- A figure-shaped robot has a steel mast inside plastic shells. This part joins the upper shell to the mast at the waist.
- Datum: midway between the mast's two uprights, at screw height.
- Uprights: 30 mm square, 3 mm corner radius, 40 to either side, running through.
- Upper shell: three M6 screws through 15 mm sleeves, one straight ahead, two at 43 behind and 87 to either side, each square to the skin. The sleeves end 7.7 mm inside the skirt's outer face. The screws reach 10 mm further.
- Skirt: an oval neck around the plate, 208 wide and 155 deep outside, 4 mm wall, from 76 ahead to 79 behind. It must stay free to shift 3 mm.
- A panel socket with a 28 mm barrel and 36 mm flange, 41 behind, plugged in from below.
- Load: 150 N pushed against the shell 300 above.
- 300 a year, indoors.

The three screws come in from the side, so the plate's edge has to hold their threads. That sets the thickness. In 12 mm an M6 thread leaves 3 mm of steel above and below; 8 mm plate would leave 1 mm.

The outline follows the skirt's oval 7.8 mm inside its outer face. That puts the edge where the sleeves end and leaves 3.8 mm between plate and skirt. The push makes 150 × 0.3 = 45 N m, or about 380 N at the front screw, which is 119 mm ahead of the rear pair.

I laser-cut the blank from S235 with two 30.4 mm square windows, so it slides over the uprights and is welded to both. A 28.5 mm hole takes the socket. The edge holes are drilled and tapped in a jig, about 16 mm deep, which is more than the screws use. Powder coating follows once the mast is welded, with the threads masked.

The part in build123d (millimetres):

```python
"""Waist plate. Ahead is -x; the brief's datum, midway between the uprights at screw height, is x = 25, y = 0, z = 0."""

import functools
import math
from bisect import bisect
from itertools import accumulate
from build123d import *

SIDES = (-1, 1)                                    # left, right
PITCH = {3: 0.5, 4: 0.7, 5: 0.8, 6: 1, 8: 1.25}
TAP_DRILL = {3: 2.5, 4: 3.3, 5: 4.2, 6: 5, 8: 6.8}
BOND, SEAM = 0.1, 0.18                             # glue lines: of fitted pieces, and between sawn rims
SEAM_X = 18                    # front and rear halves part on this plane
SKIRT_TOP = 950
SKIRT_WALL = 4
FINGERTIP = 0.85               # share of the wall at the hand's blunt end
DRAFT, RISER = 1.5, 5          # the forming tools reach RISER under the parting
SKIRT = ((0, 299, -253, 262, 3.0, 2.6), (200, 276, -234, 243, 3.0, 2.6), (400, 238, -198, 217, 3.0, 2.5), (525, 211, -163, 198, 2.9, 2.5),
         (650, 182, -121, 175, 2.7, 2.4), (800, 142, -80, 136, 2.5, 2.3), (870, 118, -62, 114, 2.3, 2.3), (918, 104, -51, 104, 2.3, 2.3),
         (980, 104, -51, 104, 2.3, 2.3))       # its neck stands 4 inside the belt
BELT = ((905, 111, -58, 111, 2.3, 2.3), (940, 111, -58, 111, 2.3, 2.3), (962, 111, -58, 111, 2.3, 2.3), (973, 108, -55, 108, 2.3, 2.3),
        (986, 98, -45, 98, 2.3, 2.3))
TORSO = ((948, 102, -47, 103, 2.3, 2.3), (985, 108, -65, 107, 2.4, 2.4), (1025, 124, -96, 111, 2.6, 2.8), (1075, 145, -126, 113, 2.8, 3.2),
         (1130, 158, -142, 115, 2.8, 3.8), (1190, 160, -129, 117, 2.7, 4.0), (1240, 160, -92, 112, 2.7, 3.8), (1268, 158, -64, 99, 2.7, 3.4),
         (1282, 146, -51, 88, 2.6, 2.8), (1288, 112, -46, 82, 2.3, 2.3), (1296, 78, -41, 77, 2.1, 2.1), (1308, 60, -38, 74, 2.1, 2.1),
         (1320, 56, -37, 73, 2.15, 2.15), (1370, 56, -37, 73, 2.15, 2.15))
HEAD = ((1310, 56, -37, 73, 2.15, 2.15), (1350, 56, -37, 73, 2.15, 2.15), (1363, 60, -45, 75, 2.15, 2.15), (1380, 81, -70, 86, 2.3, 2.1),
        (1410, 107, -99, 114, 2.5, 2), (1460, 129, -129, 145, 2.65, 2), (1520, 137, -138, 160, 2.65, 2), (1580, 128, -125, 154, 2.6, 2),
        (1625, 102, -91, 124, 2.3, 2), (1654, 63, -49, 84, 2, 2), (1666, 32, -14, 50, 2, 2), (1669, 12, 9, 27, 2, 2))
ARM = ((11, 1274, 35, 1274, 8, 2, 48, 4), (-7, 1267, 53, 1267, 21, 2, 51, 4), (-26, 1246, 72, 1246, 36, 2.1, 54, 4), (-37, 1200, 83, 1200, 45, 2.2, 55, 4),
       (-31, 1135, 79, 1135, 45, 2.2, 48, 3.5), (-22, 1070, 75, 1070, 44, 2.2, 38, 2.6), (-17, 1010, 71, 1005, 43, 2.2, 37, 2.2),
       (-18, 977, 67, 945, 42, 2.2, 37, 2.2), (-25, 962, 52, 892, 41, 2.2, 37, 2.2), (-40, 953, 0, 875, 40, 2.2, 36, 2.2),
       (-75, 947, -70, 876, 37, 2.2, 35, 2.2), (-130, 942, -130, 882, 33, 2.2, 33, 2.2), (-180, 941, -180, 888, 31, 2.3, 31, 2.3),
       (-235, 942, -235, 891, 36, 2.5, 36, 2.5), (-280, 942, -280, 894, 36, 2.5, 36, 2.5), (-308, 937, -308, 903, 27, 2.3, 27, 2.3),
       (-323, 929, -323, 913, 10, 2, 10, 2))
SECTIONS = {SKIRT: 40, BELT: 9, TORSO: 64, HEAD: 64, ARM: 56}
WAIST_SCREW_Z = 936
SCREW_ANGLES = (180, 60, -60)
SLEEVE_L = 15
WAIST_GAP = 3.8
TUBE = 30
TUBE_R = 3
MAST_Y = 40
UPPER_X = 25
WAIST_T, WAIST_TAP = 12, 17
WAIST_PLUG_X = 66
WAIST_PLUG_D = 28


def holes(points, d):
    with Locations(*points):
        Circle(d / 2, mode=Mode.SUBTRACT)


def rod(d, start, way, length, mode=Mode.ADD):
    add(Solid.make_cylinder(d / 2, length, Plane(start, z_dir=way)), mode=mode)


def bore(d, start, way, length):
    rod(d, start, way, length, Mode.SUBTRACT)


def tapped(d, start, way, depth):
    """A blind thread, with its core hole three pitches deeper."""
    core, end = TAP_DRILL[d], depth + 3 * PITCH[d]
    bore(d, start, way, depth)
    bore(core, start, way, end)
    add(Solid.make_cone(core / 2, 0, 0.3 * core, Plane(Vector(start) + Vector(way) * end, z_dir=way)), mode=Mode.SUBTRACT)


def fair(rows, count):
    """So many rows at even steps on a smooth curve through the given ones."""
    steps = [math.dist(a[:5], b[:5]) for a, b in zip(rows, rows[1:])]
    rates = [[(v - u) / h for u, v in zip(a, b)] for a, b, h in zip(rows, rows[1:], steps)]
    slopes = [rates[0], *([(p * k + q * h) / (h + k) if p and q else 0 for p, q in zip(a, b)] for a, b, h, k in zip(rates, rates[1:], steps, steps[1:])), rates[-1]]
    run, out = [0, *accumulate(steps)], []
    for i in range(count):
        s = run[-1] * i / (count - 1)
        k = min(bisect(run, s), len(steps)) - 1
        t, h = (s - run[k]) / steps[k], steps[k]
        out.append([(1 + 2 * t) * (1 - t) ** 2 * a + t * (1 - t) ** 2 * h * p + t * t * (3 - 2 * t) * b + t * t * (t - 1) * h * q
                    for a, b, p, q in zip(rows[k], rows[k + 1], slopes[k], slopes[k + 1])])
    return out


def arch(ax, ay, bx, by, high, full, count=16, fine=240):
    """Evenly spaced points of a drafted arch from a to b, high over the parting plane."""
    half, high = math.hypot(ax - bx, ay - by) / 2, high + RISER
    lean = min(math.tan(math.radians(DRAFT)) * high / half, 0.3)
    curve = []
    for k in range(fine + 1):
        across, rise = math.cos(k * math.pi / fine), math.sin(k * math.pi / fine) ** (2 / full) if 0 < k < fine else 0
        curve.append((math.copysign(abs(across) ** (2 / full), across) * (1 - lean * rise), high * rise))
    run = [0, *accumulate(math.hypot((b[0] - a[0]) * half, b[1] - a[1]) for a, b in zip(curve, curve[1:]))]
    points = []
    for k in range(count + 1):
        i = min(bisect(run, s := run[-1] * k / count), fine) - 1
        u, z = (a + (b - a) * (s - run[i]) / (run[i + 1] - run[i]) for a, b in zip(curve[i], curve[i + 1]))
        points.append(Vector((ax + bx + u * (ax - bx)) / 2, (ay + by + u * (ay - by)) / 2, z - RISER))
    return points


def arches(rows, half):
    """The arches of one half of a body: "front" or "rear", or an arm's "outer" or "inner" with the sign of its y."""
    if rows is ARM:
        which, sign = half
        rows = [(r[0], sign * r[1], r[2], sign * r[3], *(r[4:6] if which == "outer" else r[6:8])) for r in fair(rows, SECTIONS[rows])]
    else:
        rows = [(z, w, z, -w, *((SEAM_X - front, n) if half == "front" else (rear - SEAM_X, m))) for z, w, front, rear, n, m in fair(rows, SECTIONS[rows])]
    return [arch(*row) for row in rows]


@functools.cache
def hull(rows, half, inset=0):
    """Half a body, lofted over its parting plane z = 0. With inset: the room inside a wall so thick, which is also the forming tool."""
    net, wires = arches(rows, half), []
    for i, line in enumerate(net):
        before, after, last = net[max(i - 1, 0)], net[min(i + 1, len(net) - 1)], len(line) - 1
        normals = [(after[j] - before[j]).cross(line[min(j + 1, last)] - line[max(j - 1, 0)]) for j in range(last + 1)]
        normals = [Vector(n.X, n.Y, n.Z * (0 < j < last)).normalized() for j, n in enumerate(normals)]
        outward = math.copysign(1, normals[0].dot(line[0] - line[-1]) + normals[last // 2].Z)
        line = [p - n * (outward * inset) for p, n in zip(line, normals)]
        if i in (0, len(net) - 1):          # flat ends
            corner, square = net[i][0], (net[i][-1] - net[i][0]).cross(Vector(0, 0, 1)).normalized()
            inward = square * math.copysign(1, square.dot(before[0] + after[0] - corner * 2))
            wall = inset * (FINGERTIP if rows is ARM and i else 1)
            line = [p + inward * (wall - (p - corner).dot(inward)) for p in line]
        wires.append(Wire([Edge.make_spline(line, parameters=list(range(last + 1))), Edge.make_line(line[-1], line[0])]))
    return Solid.make_loft(wires).split(Plane.XY.offset(1 - RISER if inset else SEAM / 2))


HALF = {"front": Plane((SEAM_X, 0, 0), x_dir=(0, 0, 1), z_dir=(-1, 0, 0)), "rear": Plane((SEAM_X, 0, 0), x_dir=(0, 0, 1), z_dir=(1, 0, 0))}


def skin_point(rows, start, way, inset=0):
    """Where a ray from inside the body leaves it, and the outward normal there."""
    half = "front" if Vector(start).X + way[0] < SEAM_X else "rear"
    plane = HALF[half]
    local = plane.to_local_coords(Vector(start))
    ray = Axis(local, plane.to_local_coords(Vector(start) + Vector(way)) - local)
    point, normal = max(hull(rows, half, inset).find_intersection_points(ray), key=lambda hit: (hit[0] - local).dot(ray.direction))
    return plane.from_local_coords(point), plane.from_local_coords(point + normal) - plane.from_local_coords(point)


def radial(angle):
    return math.cos(math.radians(angle)), math.sin(math.radians(angle)), 0


def girth(z, inset, half, count=12):
    """Points (x, y) round one half of the skirt at that height, so far inside its skin."""
    plane = HALF[half]
    cut = hull(SKIRT, half).split(Plane.YZ.offset(z)).faces().sort_by(Axis.X)[0]
    edge, points = max(cut.edges(), key=lambda e: e.length), []
    for k in range(2 * count + 1):
        point, way = edge.position_at(k / 2 / count), edge.tangent_at(k / 2 / count)
        inward = Vector(0, -way.Z, way.Y)
        point = plane.from_local_coords(point + inward * math.copysign(inset, -inward.dot(Vector(0, point.Y, point.Z))))
        points.append((SEAM_X if k in (0, 2 * count) else point.X, point.Y))
    return sorted(points, key=lambda p: math.atan2(p[1], abs(p[0] - SEAM_X)))


@functools.cache
def skirt_outline(z, inset):
    """The skirt's section as a chain of arcs."""
    front = girth(z, inset, "front")
    points = front + girth(z, inset, "rear")[-2:0:-1] + front[:1]
    with BuildSketch() as outline:
        with BuildLine():
            for k in range(0, len(points) - 1, 2):
                ThreePointArc(*points[k:k + 3])
        make_face()
    return outline.sketch


@functools.cache
def waist_seats():
    spots = [skin_point(SKIRT, (SEAM_X, 0, WAIST_SCREW_Z), radial(a)) for a in SCREW_ANGLES]
    return [Plane(p, z_dir=(n.X, n.Y, 0)).offset(SLEEVE_L - SKIRT_WALL - WAIST_GAP + BOND) for p, n in spots]


def waist_blank():
    """z = 0 is its middle."""
    with BuildPart() as plate:
        with BuildSketch():
            add(skirt_outline(SKIRT_TOP - 1, SKIRT_WALL + WAIST_GAP))
            with Locations(*[(UPPER_X, s * MAST_Y) for s in SIDES]):
                RectangleRounded(TUBE + 0.4, TUBE + 0.4, TUBE_R, mode=Mode.SUBTRACT)
            holes([(WAIST_PLUG_X, 0)], WAIST_PLUG_D + 0.5)
        extrude(amount=WAIST_T / 2, both=True)
    return plate.part


def waist_taps():
    return [(seat.origin - Vector(0, 0, WAIST_SCREW_Z) - seat.z_dir * (SLEEVE_L - 1), -seat.z_dir) for seat in waist_seats()]


with BuildPart() as plate:
    add(waist_blank())
    for mouth, way in waist_taps():
        tapped(6, mouth, way, WAIST_TAP)

result = plate.part
```
